A gear motor drives a belt inside a hollow beam and has to be fixed to the beam's web, which is only 4 mm thick. From the motor's axis, the web has a 41 mm hole for the pulley, centred 2 mm toward the beam's middle; the notch round the motor ends 44 mm to each side and 40 mm toward the middle, with a 10 mm radius in its corners there, and is open the other way. The motor is 60 mm square, with a 38.1 mm pilot and M4 clearance holes 47.14 mm apart in a square, in a 6 mm flange. It goes in 4 mm nearer the beam's middle and then moves out into place. The belt pulls sideways with up to 560 N, 19 mm beyond the web's face. Make 80 a year.

In the thin web the motor's own screws would stand only 47 mm apart. A plate moves the hold out to 72 mm, which cuts the pull on the web's threads by a third. It is 8 mm 6061-T6, milled and anodised. M4 × 12 screws through the motor's flange get 6 mm of thread in it.

A 38.2 mm bore centres the pilot, and the pulley passes through it. The plate's own four screws stand at ±36 mm, outside the 60 mm motor, so a key reaches them with the motor in place. The belt's pull tips the plate with 560 × 19 = 10,600 N mm. Over 72 mm that is 148 N, shared by two M4 screws, which is little.

At 86 × 70 mm it leaves 1 mm at each side of the notch. Toward the beam's middle it leaves 5 mm, enough for the 4 mm that the motor needs on its way in. The corners are rounded by 9 mm.

CAD program (build123d, mm):

```python
"""Motor plate."""

from collections import namedtuple
from functools import cache
from itertools import product as combinations
from build123d import *

MOTOR_HOLES = 47.14
MOTOR_PILOT = 38.1
PILOT_SEAT = MOTOR_PILOT + 0.1
MOTOR_PLATE, MOTOR_PLATE_WIDTH, MOTOR_PLATE_HEIGHT = 8, 86, 70
PITCH = {3: 0.5, 4: 0.7, 5: 0.8, 6: 1, 8: 1.25, 10: 1.5, 12: 1.75}
CLEARANCE = {3: 3.4, 4: 4.5, 5: 5.5, 6: 6.6, 8: 9, 12: 13.5}
COUNTERBORE = {3: 6.5, 4: 8, 5: 10, 6: 11, 8: 15}
SUNK_HEAD = 2.24
UP = (0, 0, 1)
CUT = Mode.SUBTRACT
Holes = namedtuple("Holes", "kind d way points depth through screw sink pitch", defaults=(0, 0, 0))


def grid(xs, ys, zs):
    return list(combinations(*(v if isinstance(v, (tuple, list)) else [v] for v in (xs, ys, zs))))


def pair(pitch, middle=0):
    return (middle - pitch / 2, middle + pitch / 2)


def tapped(m, way, points, depth, through=False, pitch=None):
    return Holes("tap", m, way, points, depth, through, m, 0, pitch or PITCH[m])


def clear(m, way, points, depth):
    return Holes("drill", CLEARANCE[m], way, points, depth, True, m)


def drill_depth(h):
    """How deep the drill's full diameter goes in a blind hole."""
    return h.depth + {"tap": 2 * h.pitch, "ream": 0.5}.get(h.kind, 0)


def drill_size(h):
    return round(h.d - {"tap": h.pitch, "ream": 0.2}.get(h.kind, 0) + 0.001, 1)


def outline(corners):
    """A face through corners (u, v) or (u, v, radius)."""
    with BuildSketch() as sketch:
        Polygon(*[c[:2] for c in corners], align=None)
        for c in corners:
            if len(c) > 2:
                fillet(sketch.vertices().sort_by_distance((*c[:2], 0))[0], c[2])
    return sketch.sketch


def box_corners(u0, u1, v0, v1, radius=0):
    return [(u, v, radius) if radius else (u, v) for u, v in ((u0, v0), (u1, v0), (u1, v1), (u0, v1))]


def prism(section, axis, start, end, mode=Mode.ADD):
    """Extrudes a section, or its corners: (y, z) along X, (x, z) along Y, (x, y) along Z."""
    plane = {"X": Plane.YZ.offset(start), "Y": Plane.XZ.offset(-end), "Z": Plane.XY.offset(start)}[axis]
    extrude(plane * (outline(section) if isinstance(section, list) else section), end - start, dir=plane.z_dir, mode=mode)


def disc(d, u=0, v=0):
    with BuildSketch() as sketch:
        with Locations((u, v)):
            Circle(d / 2)
    return sketch.sketch


def turned(profile, mode=Mode.ADD):
    """Revolves corners (r, z) about Z."""
    revolve(Plane.XZ * outline(profile), Axis.Z, mode=mode)


def facing(point, way, along=None):
    """The place at point whose z points along way."""
    return Plane(tuple(point), x_dir=along, z_dir=way).location


def drill(*sets):
    """Cuts sets of holes into the part that is being built."""
    for h in sets:
        r = h.d / 2
        mouth = [(r, 0)]
        if h.kind == "counterbore":
            mouth = [(COUNTERBORE[h.screw] / 2, 0), (COUNTERBORE[h.screw] / 2, -h.sink), (r, -h.sink)]
        if h.kind == "countersink":
            mouth = [(SUNK_HEAD * h.screw / 2, 0), (r, r - SUNK_HEAD * h.screw / 2)]
        floor = [(r, -h.depth), (0, -h.depth)]
        if not h.through and h.kind in ("tap", "ream"):
            floor = [(r, -h.depth), (drill_size(h) / 2, -h.depth), (drill_size(h) / 2, -drill_depth(h)), (0, -drill_depth(h))]
        with BuildPart(mode=Mode.PRIVATE) as cutter:
            turned([(0, 0), *mouth, *floor])
        with Locations(*[facing(p, h.way) for p in h.points]):
            add(cutter.part, mode=CUT)


def flat(corners, thickness, holes, windows=()):
    """A piece cut from sheet or plate, which lies on z = 0."""
    with BuildPart() as sheet:
        prism(corners, "Z", 0, thickness)
        for window in windows:
            prism(window, "Z", 0, thickness, CUT)
        drill(*holes)
    return sheet.part


MOTOR_PLATE_SCREWS = clear(4, UP, grid(pair(72), pair(20), MOTOR_PLATE), MOTOR_PLATE)
MOTOR_PLATE_HOLES = [MOTOR_PLATE_SCREWS, tapped(4, UP, grid(pair(MOTOR_HOLES), pair(MOTOR_HOLES), MOTOR_PLATE), MOTOR_PLATE, True)]
MOTOR_PLATE_OUTLINE = box_corners(*pair(MOTOR_PLATE_WIDTH), *pair(MOTOR_PLATE_HEIGHT), 9)


@cache
def make_motor_plate():
    return flat(MOTOR_PLATE_OUTLINE, MOTOR_PLATE, MOTOR_PLATE_HOLES, [disc(PILOT_SEAT)])


result = make_motor_plate()
```
